In each shoulder of a climbing robot a motor arm drives a leg link through this part alone. Its twist is measured to tell the pull on the foot. All distances are from the shoulder axis, along the link.

- Arm: its tip is a wedge, 4.6 mm wide at 26.5 mm and 2 mm wide at its end, at 31 mm.
- Link: a window 12 mm wide surrounds the arm. From 39 to 42 mm it has a floor, 3 mm below the link's face, and 2 mm corner radii at the far end.
- The foot pulls with 2.1 N, 50 mm from the axis. That should turn the link about 3° against the arm, either way.
- A stop limits the turn to 6°.
- The reading should return to zero after each step.
- Indoor use; 20 a year.

The foot's pull is 2.1 × 50 = 105 N mm, so 3° asks for about 35 N mm a degree. In a 12 mm window a metal leaf that soft would be very thin and hard to anchor. A short rubber beam does it, and can be bonded at both ends.

I take natural rubber of 65 Shore A, because it springs back with little loss. The beam is 3 mm thick, with some 8 mm free between the arm's tip and the link. Over that length it widens from 5.1 to 8.5 mm, which is about as stiff as an even 6.5 mm. I estimate 34 N mm a degree; a test with weights must confirm it. At the stop the middle of the beam shears by 35 × sin 6° = 3.7 mm.

The beam is narrowest at the arm's tip, because the rubber there must clear the window up to the stop. At 31 mm it moves by 31 × sin 6° = 3.2 mm. With an even 6.5 mm the window's side is only 6 − 3.25 = 2.75 mm away: the rubber touches at about 5°, and from there on the reading is false. With 5.1 mm the side is 6 − 2.55 = 3.45 mm away, which leaves 0.2 mm free at the stop. Nearer the axis the rubber moves less, so it widens again to 5.8 mm at 27.5 mm, and is at least 0.8 mm thick on each side of the wedge.

A notch fits round the arm's wedge, so the bond lies on two flanks as well as the tip. The other end widens into a head that fills the link's seat and is bonded to its floor and walls.

Everything is one flat outline, so a laser cuts it from sheet.

CAD program (build123d, mm):

```python
"""Shoulder spring."""

import math
from functools import cache
from build123d import *

SOFT_GLUE = 0.03
WINDOW_W = 12.0
WINDOW_ENDS = (8.0, 42.0)
WINDOW_R = 2.0
ARM_W = 4.6
ARM_L = 31.0
WEDGE_START = 26.5
WEDGE_TIP = 2.0
SPRING_START, SPRING_HEAD, SPRING_T = 27.5, 3.0, 3.0
SPRING_WIDTHS = (5.8, 5.1, 8.5)  # at its start, at the arm's tip, where it must clear the window, and at the head


def sin(degrees):
    return math.sin(math.radians(degrees))


def cos(degrees):
    return math.cos(math.radians(degrees))


def both_sides(points):
    """A closed outline from its half on the positive side of the first axis."""
    return [*points, *((a, -b) for a, b in reversed(points) if b)]


def outline(points, mode=Mode.ADD):
    """The polygon through the points, facing up whichever way they run."""
    area = sum(a[0] * b[1] - b[0] * a[1] for a, b in zip(points, [*points[1:], points[0]]))
    return Polygon(*(points if area > 0 else points[::-1]), align=None, mode=mode)


def inside_corners(sketch):
    """The vertices of an outline that a round cutter can't reach."""
    face = sketch.faces()[0]
    share = lambda v: sum(face.is_inside((v.X + 0.05 * cos(a), v.Y + 0.05 * sin(a), 0)) for a in range(5, 360, 10))
    return [v for v in face.vertices() if share(v) > 19]


def wedge():
    """One side of the wedge at the arm's tip."""
    return [(WEDGE_START, ARM_W / 2), (ARM_L, WEDGE_TIP / 2)]


@cache
def make_shoulder_spring():
    """A short beam, bonded on the arm's wedge and, by its head, to the floor and walls of the link's seat.
    At 34 N mm a degree, a foot's 2.1 N turns the link by 3 degrees against the arm."""
    end = WINDOW_ENDS[1] - SOFT_GLUE
    start, tip, root = (w / 2 for w in SPRING_WIDTHS)
    with BuildPart() as part:
        with BuildSketch() as plan:
            outline(both_sides([(SPRING_START, start), (ARM_L, tip), (end - SPRING_HEAD, root), (end - SPRING_HEAD, WINDOW_W / 2 - SOFT_GLUE), (end, WINDOW_W / 2 - SOFT_GLUE)]))
            fillet(plan.vertices().group_by(Axis.X)[-1], WINDOW_R)
            fillet(inside_corners(plan.sketch_local), 0.5)
            outline(both_sides([(r + SOFT_GLUE, half + SOFT_GLUE) for r, half in wedge()]), mode=Mode.SUBTRACT)
        extrude(amount=SPRING_T)
    return part.part


result = make_shoulder_spring()
```
